Design the inner half of the left wheel's gearbox on a cleaning robot; it is also the swinging arm. Datum: the wheel axle at the case's inboard face, x toward the motor, y down, z outboard. The axle runs in 9 × 5 mm bushes: here from z = -3.4, in the lid from 6.8. Gears turn on 2 mm pins at x = 27.2, 43.6 and 60.7; the largest have tip radii of 16.2 mm at the axle and 14 mm at 43.6. The motor, with a 6.5 mm boss and M2.5 threads at y = ±8.5, sits inboard at x = 74.2. A 4 mm pivot passes at (68, 17), held in chassis lugs that face the arm at z = -5 and 15.3. A lid meets the case at z = 9, with 2.6 mm holes at (-9, 17.7), (30, -18.3) and (90, 3) for 2.2 × 9.5 mm thread-forming screws. The wheel, 70 mm across, reaches to z = -1, but within 52 mm its hub is hollow to z = -4.5. It carries 21 N at z = -11; peak axle torque is 0.6 N m. Hair and grit abound. 300,000 a year.

Shaft centres must hold under load, so the case is PBT with 30% glass. It is stiff and hardly swells in damp.

The plan is a band round two circles, 18.5 mm in radius at the axle and 15 mm at the motor. With walls of 1.7 mm it clears the axle gear by about 0.4 mm. The floor is 1.6 mm thick and carries the pins in snug 1.99 mm holes.

With the outer bush centred at z = 9.3, the wheel's 21 N puts 21 × 20.3 / 10.2 = 42 N on the inner one. That bush sits in a boss 12.6 mm across, with a seat of 8.96 mm for a press fit and a shoulder behind it. The pivot gets a boss of its own, 4.7 mm long, so its bore starts far inboard and, with the lid's, keeps the arm from rocking.

Screw pilots are blind, which keeps grit out. The edge of the floor and the foot of the bush's boss have 0.8 mm radii. Everything draws along z, so two mould halves suffice.

CAD program (build123d, mm):

```python
"""Left gear case. It is drawn as the right one, with y up, and mirrored at the end, so that y points down."""

import math
from functools import cache
from build123d import *

SIDES = (1, -1)  # the motor's screws lie on both sides of its axis
DRAFT = 0.7  # degrees, on all moulded walls
THIN_BLEND = 0.8
SMALL_PILOT = 1.8
LAND = 2.8
SNUG = 0.01
CASE_FLOOR = 1.6
CASE_SEAM = 9
CASE_R, CASE_NOSE_R, BUSH_SEAT = 18.5, 15, 8.96
FIRST_MESH, SECOND_MESH, THIRD_MESH, LAST_MESH = (0.5, 10, 44), (0.6, 12, 45), (0.8, 11, 30), (0.8, 30, 38)
PIVOT_ON_ARM = (68, -17)
PIVOT_D = 4
CASE_SCREWS = [(-9, -17.7), (30, 18.3), (90, -3)]
WHEEL_MOTOR_SCREWS = 8.5
ADD = Mode.ADD
CUT = Mode.SUBTRACT


def polar(r, degrees, centre=(0, 0)):
    return centre[0] + r * math.cos(math.radians(degrees)), centre[1] + r * math.sin(math.radians(degrees))


def discs(d, *spots, bore=0):
    with BuildSketch() as sketch:
        with Locations(*(spots or [(0, 0)])):
            Circle(d / 2)
            if bore:
                Circle(bore / 2, mode=CUT)
    return sketch.sketch


def hull(*circles):
    """The band round circles (x, y, r) that are listed anticlockwise."""
    ways = [math.degrees(math.atan2(b[1] - a[1], b[0] - a[0]) - math.acos((a[2] - b[2]) / math.dist(a[:2], b[:2]))) for a, b in zip(circles, circles[1:] + circles[:1])]
    with BuildSketch() as sketch:
        with BuildLine():
            for a, b, before, way in zip(circles, circles[1:] + circles[:1], ways[-1:] + ways, ways):
                ThreePointArc(polar(a[2], before, a), polar(a[2], before + (way - before) % 360 / 2, a), polar(a[2], way, a))
                Line(polar(a[2], way, a), polar(b[2], way, b))
        make_face()
    return sketch.sketch


def drafted(sketch, start, end, draft=DRAFT, plane=Plane.XY):
    """Solids that rise from the sketch at the height start and narrow toward end."""
    way, solids = math.copysign(1, end - start), []
    for face in sketch.faces():
        solid = Solid.extrude(face.moved(Pos(0, 0, start)), (0, 0, end - start))
        if draft:
            sides = [side for side in solid.faces() if abs(side.normal_at().Z) < 0.5]
            solid = solid.draft(sides, Plane((0, 0, start), z_dir=(0, 0, way)), draft)
        solids.append(solid.moved(plane.location))
    return solids


def rise(sketch, start, end, mode=ADD, draft=DRAFT, plane=Plane.XY):
    """Extrudes a sketch with draft: a wall or boss from its root to its tip."""
    add(drafted(sketch, start, end, draft, plane), mode=mode)


def sink(sketch, start, end, draft=DRAFT, plane=Plane.XY):
    """Cuts a pocket or hole with draft, from its mouth to its floor."""
    add(drafted(sketch, start, end, draft, plane), mode=CUT)


def inside_corners(part, *levels, way=1):
    """The edges where two faces meet in a sharp inside corner (way -1: outside corner); with levels, only those that lie at one of these heights."""
    sides = {}
    for face in part.faces():
        for edge in face.edges():
            if not levels or any(all(abs((edge @ t).Z - z) < 0.001 for t in (0, 0.5, 1)) for z in levels):
                sides.setdefault(edge, []).append((edge, face.normal_at(edge @ 0.5)))
    return [a[0] for a, b in (pair for pair in sides.values() if len(pair) == 2) if way * a[1].cross(b[1]).dot(a[0] % 0.5) < -0.3]


def holes(d, spots, start, end, plane=Plane.XY):
    sink(discs(d, *spots), start, end, 0, plane)


def bore(d, spots, narrow, wide):
    """A long hole that has its size at the height narrow, and opens with draft from there."""
    rise(discs(d, *spots), narrow, wide, CUT, -0.6)


def seat(sketch, floor, mouth, land=LAND):
    """A seat that grips: without draft from its floor over the land, then opening into a lead-in."""
    edge = floor + math.copysign(land, mouth - floor)
    slab(sketch, floor, edge, CUT)
    rise(sketch, edge, mouth, CUT, -2)


def slab(sketch, start, end, mode=ADD, plane=Plane.XY):
    """Extrudes without draft."""
    rise(sketch, start, end, mode, 0, plane)


def span(mesh):
    return mesh[0] * (mesh[1] + mesh[2]) / 2


IDLER_X = span(LAST_MESH)
SECOND_X = IDLER_X + span(THIRD_MESH)
FIRST_X = SECOND_X + span(SECOND_MESH)
MOTOR_X = FIRST_X + span(FIRST_MESH)
GEAR_PINS = [(IDLER_X, 0), (SECOND_X, 0), (FIRST_X, 0)]


def case_plan(inset=0):
    return hull((0, 0, CASE_R - inset), (MOTOR_X, 0, CASE_NOSE_R - inset))


def case_outline():
    return case_plan() + discs(5.2, *CASE_SCREWS) + discs(8, PIVOT_ON_ARM)


@cache
def make_right_gear_case():
    with BuildPart() as case:
        rise(case_outline(), CASE_SEAM, 0)
        sink(case_plan(1.7), CASE_SEAM, CASE_FLOOR)
        rise(discs(12.6), 0, -4.2)  # seat of the inner bush
        fillet(inside_corners(case.part, 0, CASE_FLOOR), THIN_BLEND)
        rise(discs(7.6, PIVOT_ON_ARM), 0, -4.7)
        bore(PIVOT_D + 0.1, [PIVOT_ON_ARM], -4.7, CASE_SEAM)
        seat(discs(BUSH_SEAT), CASE_FLOOR - 5, CASE_FLOOR, 4.4)
        holes(7, [(0, 0)], -4.2, CASE_FLOOR)
        holes(2 - SNUG, GEAR_PINS, 0, CASE_FLOOR)
        holes(6.6, [(MOTOR_X, 0)], 0, CASE_FLOOR)
        holes(2.8, [(MOTOR_X, side * WHEEL_MOTOR_SCREWS) for side in SIDES], 0, CASE_FLOOR)
        sink(discs(SMALL_PILOT, *CASE_SCREWS), CASE_SEAM, 1.5, draft=0.5)
    return case.part


shape = make_right_gear_case()
plane = Plane.XZ

with BuildPart() as piece:
    add(shape.mirror(plane))

result = piece.part
```
